The door of a sheet steel cabinet must come to rest at 150 degrees, before it strikes the pendant's holder on the cabinet's side. Two stops share the work, one at the top edge of that side and one at the bottom.

Seen from above, measured from the rear corner of the hinge side:
- The side is 2 mm sheet, 214 deep, stiffened at top and bottom by the roof and floor.
- The hinge pin is 11 out from the side and 196.5 forward.
- Shut, the door's outer face lies 25 in front of the pin. This face meets the stop.
- Someone may pull the open door further with 150 N at its free edge, 565 from the pin.
- No sharp corner may stand out at hand height.
- 120 a year.

The pull gives 150 N x 0.565 = 85 N m about the pin. I let the door land 55 to 90 mm from the pin. There the force is about 1.2 kN, shared by two stops. Further out it would be less, but the stop would stick out further too; it already reaches 111 mm from the side.

Each stop is a flat 5 mm S235 plate, laser-cut and welded on edge to the case. Its landing face is cut at the door's own angle of 150 degrees, so paint meets a 35 mm face and not a corner.

The thin side sheet is the weak neighbour, so the foot is 95 long, from 55 to 150 forward of the back. Halfway out the plate is about 44 wide and sees some 37 N m. On 5 x 44² / 6 = 1,610 mm³ that is 23 MPa. The two outer corners are rounded to 5.

The part in CadQuery (millimetres):

```python
"""Door stop. x runs from the middle of the cabinet's back toward the hinge side, which lies at x = 275; y runs forward from the back, and z down. The open door's face lands on it beside a rim."""

import math

import cadquery as cq

CAB_W = 550
CAB_D = 214
SHEET = 2
GASKET_T = 8
GASKET_SQUEEZE = 2.5
DOOR_RIM = 25
DOOR_OPEN = 150
DOOR_STOP_T = 5
DOOR_STOP_FOOT = (55, 150)
DOOR_STOP_FACE = (55, 95)
DOOR_STOP_TIP = 12
DOOR_FACE = CAB_D + GASKET_T - GASKET_SQUEEZE + SHEET
HINGE_X = CAB_W / 2 + 11

swing = math.radians(DOOR_OPEN)
lie = cq.Vector(-math.cos(swing), math.sin(swing), 0)
face = cq.Vector(math.sin(swing), math.cos(swing), 0)
near, far = (cq.Vector(HINGE_X, DOOR_FACE - DOOR_RIM, 0) + face * DOOR_RIM + lie * s for s in DOOR_STOP_FACE)
tip = far + face * DOOR_STOP_TIP

plate = (
    cq.Workplane("XY")
    .polyline([
        (CAB_W / 2, DOOR_STOP_FOOT[1]),
        (CAB_W / 2, DOOR_STOP_FOOT[0]),
        *[(p.x, p.y) for p in (tip, far, near)],
    ])
    .close()
    .extrude(DOOR_STOP_T)
    .edges("|Z")
    .sort(lambda e: e.Center().x)[-2:]
    .fillet(DOOR_STOP_T)
)

result = plate
```
